Design the dark front panel at the foot of the robot's mast. It hides the posts' feet and spreads forward over the hood. Datum: the hood's top, the centreline and the mast's front face.

The two posts stand 70 to 105 mm out and run back from the face. Between them the mast is open, and should stay open down to about 10 mm. White trim borders the panel on both sides: 182 mm out at height 0, 162 at 24, 141 at 50, 120 at 84, 108 at 124, 105 at 174, its top. A rear panel meets it 65 mm behind the face. The hood's flat top ends 269 mm forward.

Screws of 2.9 mm come up through the hood at 85 out, 205 forward and 140 out, 215 forward, both sides. Two M4 hood screws, 20 out and 205 forward, must stay reachable from above. The chest comes down close above: at full height, stay within 3 mm of the face. 100 a year.

This is a large skin, 364 mm wide and reaching 265 mm forward, with nothing that needs a slide. That makes it worth an aluminium mould even at 100 a year, in ABS, painted. The wall is 3 mm at the sill, 3.8 mm on the lower slope, which sets the cooling time, and only 1.6 mm at the top edge, where the notches for the posts cut into it from behind.

The surface starts 2 mm ahead of the mast's face at the top and sweeps forward mostly in the lowest 80 mm. Between the posts it drops to a sill 9 mm high, so the mast's opening runs through to the front.

The mould decides several details. The notches round the posts lean 3 degrees, because the two halves of the tool shut on each other there. The screw bosses taper by 1 degree. The front edge would run out too thin to fill, so 2.5 mm is cut off it. A gap of 1 mm to the rear panel leaves space for the gate's stub.

Four bosses take the screws from below. Two 9 mm holes in the sill let a driver and the M4 heads through, so the hood's screws stay reachable.

CAD program (build123d, mm):

```python
"""Front apron. Heights count from the floor, so the hood's top is z = 296. The mast's front face is y = 0, and forward is -y."""

import math
from functools import cache
from build123d import *

DRAFT = 1                                     # degrees, on moulded covers
SHUT_OFF = 3                                  # degrees, on edges where the halves of a mould shut on each other
BLUNT_R, FEATHER = 0.45, 52                   # printed rims that would end sharper than this angle are rounded
BOSS_D = 9
MOULDED_BOSS = 5.8
PILOT_D = 2.3
BASE_W = 480
BASE_L = 620
COVER_TOP = 296
HOOD_SCREWS = {-1: (20, -205), 1: (125, 240)}
HEIGHT, MAST_X, DARK_X, WINDOW_X, MAST_D = 1520, 130, 105, 70, 130
SILL_Z, SILL_R, TRIM_R, TRIM_PROUD = 305, 30, 18, 2
FOOT_TOP = 470
FOOT_WALL = 3
MAST_MID = MAST_D / 2
FOOT_ROWS = [(COVER_TOP, 1), (320, 0.74), (346, 0.47), (380, 0.19), (420, 0.04), (445, 0.008), (FOOT_TOP, 0)]          # height, share of the flare
FLARE_SIDE, FLARE_FRONT, FLARE_REAR, FLARE_R = 69, 266, 82, 14
APRON_TOE = 2.5                               # cut off the front edge, which would be too thin to fill
APRON_GAP = 1                                 # between the aprons, where the stubs of their gates stand
FLARE_SCREWS = {-1: [(165, -90), (165, 40)], 1: [(165, 90), (165, 145)]}
APRON_SCREWS = {-1: [(85, -205), (140, -215)], 1: [(95, 192)]}
WEB_X = (117, 124)
UPRIGHT_STEP = 10
ADD, CUT, KEEP = Mode.ADD, Mode.SUBTRACT, Mode.INTERSECT
UNIT = {"x": Vector(1, 0, 0), "y": Vector(0, 1, 0), "z": Vector(0, 0, 1)}


def across(axis, at):
    return {"x": Plane.YZ.offset(at), "y": Plane.XZ.offset(-at), "z": Plane.XY.offset(at)}[axis]


def both(points):
    return [(s * p[0], *p[1:]) for p in points for s in (1, -1)]


def mirrored(half):
    """The right half of an outline, followed by its left."""
    return [*half, *[(-p[0], *p[1:]) for p in half[::-1]]]


def joined(arcs):
    """A face from corners, each a point or the start, middle and end of an arc."""
    edges = []
    for arc, following in zip(arcs, arcs[1:] + arcs[:1]):
        if len(arc) > 1:
            edges.append(Edge.make_three_point_arc(*arc) if len(arc) == 3 else Edge.make_line(*arc))
        if (following[0] - arc[-1]).length > 1e-6:
            edges.append(Edge.make_line(arc[-1], following[0]))
    return Face(Wire(edges))


def outline(points):
    """A polygon. A third number rounds that corner, or chamfers it if negative."""
    spots, arcs = [Vector(p[0], p[1]) for p in points], []
    for k, (p, here) in enumerate(zip(points, spots)):
        size = p[2] if len(p) > 2 else 0
        back, on = (spots[k - 1] - here).normalized(), (spots[(k + 1) % len(spots)] - here).normalized()
        if size > 0:
            half = math.acos(back.dot(on)) / 2
            reach = size / math.tan(half)
            arcs.append([here + back * reach, here + (back + on).normalized() * (size / math.sin(half) - size), here + on * reach])
        else:
            arcs.append([here - back * size, here - on * size] if size else [here])
    return joined(arcs)


def rect(u0, u1, v0, v1, r=0):
    return outline([(u0, v0, r), (u1, v0, r), (u1, v1, r), (u0, v1, r)])


def disc(d, at=(0, 0)):
    return Face(Wire.make_circle(d / 2, Plane((at[0], at[1], 0))))


def pad(axis, a, b, sketch, mode=ADD):
    """Extrudes a sketch, or several, from a to b along the axis."""
    faces = [across(axis, a) * s for s in (sketch if isinstance(sketch, list) else [sketch])]
    extrude(faces, amount=b - a, dir=UNIT[axis], mode=mode)


def holes(axis, a, b, d, points):
    pad(axis, a, b, [disc(d, p) for p in points], CUT)


def drafted(length):
    return abs(length) * math.tan(math.radians(DRAFT))


def cones(axis, a, b, d, points, mode=CUT):
    """Holes or bosses of a moulding: d across at a, and wider toward b."""
    for p in points:
        turned([(0, a), (d / 2, a), (d / 2 + drafted(b - a), b), (0, b)], axis, p[:2], mode)


def turned(profile, axis="z", at=(0, 0), mode=ADD):
    """Revolves (radius, place along the axis) corners, or a sketch of them."""
    plane = across(axis, 0)
    origin = plane.from_local_coords(at)
    section = Plane(origin, x_dir=plane.x_dir, z_dir=plane.x_dir.cross(UNIT[axis]))
    revolve(section * (profile if isinstance(profile, Face) else outline(profile)), Axis(origin, UNIT[axis]), mode=mode)


def creases(part, degrees):
    """The edges at which the part's faces turn by more than this angle, each with a point just under one face, where it turns most."""
    faces, found = {}, {}
    for face in part.faces():
        for edge in face.edges():
            faces.setdefault(edge, []).append(face)
    for edge, pair in faces.items():
        if len(pair) == 2 and edge.length > 0.01:
            turn = lambda spot: pair[0].normal_at(spot).get_angle(pair[1].normal_at(spot))
            spot = max((edge @ ((k + 0.5) / 20) for k in range(20)), key=turn)
            if turn(spot) > degrees:
                found[edge] = spot - pair[0].normal_at(spot) * 0.1
    return found


def blunt(part):
    """Rounds the feather edges that are left where a rim runs out aslant."""
    fillet([edge for edge, under in creases(part, 180 - FEATHER).items() if not part.is_inside(under)], BLUNT_R)


@cache
def foot_skin(wall=0):
    with BuildPart() as p:
        loft([across("z", z - wall * (1.2 * min(1, 4 * t) - 0.2))
              * rect(wall - MAST_X - FLARE_SIDE * t, MAST_X + FLARE_SIDE * t - wall, wall - TRIM_PROUD - FLARE_FRONT * t,
                     MAST_D + TRIM_PROUD + FLARE_REAR * t - wall, TRIM_R + FLARE_R * t - wall) for z, t in FOOT_ROWS])
        side = WINDOW_X + wall - 1.5
        pad("y", -BASE_L, BASE_L, outline(mirrored([(side, SILL_Z - wall, SILL_R + wall), (side + drafted(200), SILL_Z + 200)])), CUT)
        if wall:
            fillet([edge for edge in creases(p.part, 35) if COVER_TOP < (edge @ 0.5).Z < FOOT_TOP], wall / 2)
    return p.part


def apron_zone(gap=0):
    """Seen from the front, the dark middle of the mast's foot."""
    edge = [Vector(DARK_X + (FLARE_SIDE + 8) * t + gap, z) for z, t in FOOT_ROWS]
    edge = [edge[0] + (edge[0] - edge[1]) * 0.2, *edge, edge[-1] + Vector(0, 10)]
    other = [Vector(-v.X, v.Y) for v in edge]
    return Face(Wire([Edge.make_spline(edge), Edge.make_line(edge[-1], other[-1]), Edge.make_spline(other[::-1]), Edge.make_line(other[0], edge[0])]))


def upright_section(grow=0):
    x0, x1, x2, step = WINDOW_X - grow, DARK_X + grow, WEB_X[1] + grow, UPRIGHT_STEP - grow
    front = [(x0, -grow, 2), (x1, -grow, 0.5), (x1, step, 0.5), (x2, step, 2)]
    return [*front, *[(x, MAST_D - y, r) for x, y, r in front[::-1]]]


@cache
def upright_room():
    """What the flares leave free for the uprights."""
    low, high = COVER_TOP - 5, FOOT_TOP + 5
    gaps = ((low, 0.4 + drafted(high - low)), (high, 0.4))
    with BuildPart() as p:
        loft([across("z", z) * outline([(WINDOW_X - 2 - gap if x < WINDOW_X else x, y) for x, y, _ in upright_section(gap)]) for z, gap in gaps], ruled=True)
        mirror(about=Plane.YZ)
    return p.part


@cache
def apron_notches():
    """What the aprons leave free for the uprights. The mould shuts on their faces."""
    def section(z):
        lean = (FOOT_TOP - z) * math.tan(math.radians(SHUT_OFF))
        return across("z", z) * rect(WINDOW_X + 1.2 - lean, DARK_X + 1 + lean, -0.4 - lean, MAST_D + 0.4 + lean)
    with BuildPart() as p:
        loft([section(COVER_TOP - 5), section(FOOT_TOP + 5)], ruled=True)
        mirror(about=Plane.YZ)
    return p.part


@cache
def foot_shell(dark):
    screws = both([s for spots in (APRON_SCREWS if dark else FLARE_SCREWS).values() for s in spots])
    with BuildPart() as posts:
        cones("z", COVER_TOP - 9, FOOT_TOP, MOULDED_BOSS, screws, ADD)
        cones("z", COVER_TOP + 20, COVER_TOP - 9, PILOT_D - 0.5, screws)
    with BuildPart() as room:
        add(foot_skin(FOOT_WALL))
        add(posts.part, mode=CUT)
    with BuildPart() as p:
        add(foot_skin())
        add(room.part, mode=CUT)
        add(apron_notches() if dark else upright_room(), mode=CUT)
        if dark:
            cones("z", COVER_TOP, SILL_Z + 5, BOSS_D, both([HOOD_SCREWS[-1]]))          # the hood's two screws show in the sill
            toe = APRON_TOE - TRIM_PROUD - FLARE_FRONT
            pad("x", -BASE_W, BASE_W, outline([(-BASE_L, COVER_TOP - 1), (toe, COVER_TOP - 1), (toe + 1, COVER_TOP + 5), (-BASE_L, COVER_TOP + 5)]), CUT)
    return p.part


end = -1
dark = True

with BuildPart() as middle:
    pad("y", -BASE_L, BASE_L, apron_zone(0 if dark else 0.4))
    if not dark:
        holes("z", 0, HEIGHT, BOSS_D + 1, FLARE_SCREWS[end])
with BuildPart() as p:
    add(foot_shell(dark))
    pad("y", MAST_MID + end * (APRON_GAP / 2 if dark else 0.2), end * BASE_L, rect(-BASE_W if dark else 0, BASE_W, 0, HEIGHT), KEEP)
    add(middle.part, mode=KEEP if dark else CUT)
    if not dark:
        blunt(p.part)

result = p.part
```
